Five of these cross a sign's frame, one above the other at a pitch of 232 mm, and hold plastic cards between them. The cards are 240 mm tall when flat and 1 mm thick. They are bowed forward into place by hand from the front, and must stay in by their own spring with at least 185 mm of height in view. The top rail also takes the lower edge of a 1.2 mm plate, 9 mm deep. Each end is welded to an upright tube 17.5 mm across; the tubes' axes are 717.5 mm apart. A full row of cards pushes up or down with about 22 N, and wind adds about 15 N from front or back. The sign is used outdoors and must stay light. The yearly need is 5,000.

Cards press on a rail from above and from below, so an H section with a groove on each side does both jobs, and all five rails can be the same. At 3.5 km a year it pays for an extrusion die. I choose 6063-T6, anodised after welding.

The walls are 1.2 mm throughout, which suits extrusion. With a 1.2 mm web the groove floors stand 230.8 mm apart, so a 240 mm card must bow. It then leans about 28 degrees at its ends and needs about 6.2 mm across the groove. I make the groove 6.6 mm wide and 10.4 mm deep, which gives a section 9 x 22 mm and leaves 210 mm of card in view. The lip tips are rounded by 0.4 mm.

Wind of 15 N bends the rail with 1.3 N·m, or 7 MPa. Both ends are coped to the tubes for a close weld.

The part in FreeCAD (millimetres):

```python
"""Rail."""

import FreeCAD as App
import Part
from FreeCAD import Vector

CLEAR_W = 700  # between the legs
TUBE_D = 25.4 * 11 / 16
RAIL_H = 22
RAIL_W, RAIL_WALL, RAIL_R = 9, 1.2, 0.4  # H section
TUBE_R = TUBE_D / 2
LEG_X = CLEAR_W / 2 + TUBE_R


def rail_section(x):
    y, z = RAIL_W / 2, RAIL_H / 2
    flange_y = y - RAIL_WALL
    web_z = RAIL_WALL / 2
    points = [
        (-y, -z),
        (-flange_y, -z),
        (-flange_y, -web_z),
        (flange_y, -web_z),
        (flange_y, -z),
        (y, -z),
        (y, z),
        (flange_y, z),
        (flange_y, web_z),
        (-flange_y, web_z),
        (-flange_y, z),
        (-y, z),
    ]
    points.append(points[0])
    return Part.Face(Part.makePolygon([Vector(x, *p) for p in points]))


leg = Part.makeCylinder(TUBE_R, 2 * RAIL_H, Vector(LEG_X, 0, -RAIL_H))
legs = [leg, leg.rotated(Vector(0, 0, 0), Vector(0, 0, 1), 180)]

rail = rail_section(-LEG_X).extrude(Vector(2 * LEG_X, 0, 0))
long_edges = [e for e in rail.Edges if e.Length > LEG_X]
rail = rail.makeFillet(RAIL_R, long_edges)
rail = rail.cut(legs)  # coped to the legs

result = rail
Part.show(result)
```
